A scooter's foot brake hinges between the two arms of its deck. Please design the axis it turns on.

Take the outside of the left arm as zero and measure to the right. The pin crosses aluminium walls at 0 to 3, 25.5 to 27.5, 82.5 to 84.5 and 107 to 110 mm, all with 6.2 mm holes. The brake's two plastic side walls, 3 mm thick, lie just inside the inner pair and have 6.25 mm holes. A spring with a 7.2 mm bore sits round the middle.

The heel can load it with 300 N, shared by both sides, and the brake swings 8 degrees. It is pushed in from the left once brake and spring are in place. It must stay in through years of shaking, yet a repair shop should get it out with simple tools. Road water and salt reach it. 50,000 a year.

The holes settle a 6 mm shank, and the load hardly works it. Each side carries 150 N about 4 mm from the nearest deck wall, so bending is 0.6 Nm over 21 mm³, or 28 MPa. Cold-heading steel C10C is enough without hardening.

A button head, 9 mm wide and 2 mm high, stops it on the left. On the right a groove takes a standard DIN 6799 clip, size 5, which a screwdriver pushes off. The groove is 5 mm in diameter and 0.75 mm wide and starts 110.7 mm from the head, so the pin has 0.7 mm of end play and the arms aren't squeezed. About 2 mm of full shank remains beyond it to back the clip, with a small chamfer to find the holes.

Heading forms the head and rolling the groove, so no turning is needed. Black zinc plating protects it from salt.

The model, in OpenSCAD:

```openscad
// Brake pin. z = 0 is the outside of the left arm, under the head; the shank runs to the right, toward -z.

$fn = 96;

deck_w = 110;
brake_pin_d = 6;
brake_head = [9, 2];
clip_at = -deck_w - 0.7;
clip_groove = [5, 0.75];

function button_head(d, height) = [
    [d / 2, 0],
    [d / 2, 0.2 * height],
    [0.43 * d, 0.6 * height],
    [0.29 * d, height],
    [0, height]
];

function brake_pin_outline() =
    let (
        r = brake_pin_d / 2,
        end = clip_at - 3,
        at = clip_at,
        neck = [
            [r, at - clip_groove[1]],
            [clip_groove[0] / 2, at - clip_groove[1]],
            [clip_groove[0] / 2, at],
            [r, at]
        ]
    )
    concat(
        [[0, end], [r - 0.4, end], [r, end + 0.4]],
        neck,
        [[r, 0]],
        button_head(brake_head[0], brake_head[1])
    );

// A solid about z from its (r, z) outline.
module turned(points) {
    rotate_extrude() polygon(points);
}

turned(brake_pin_outline());
```
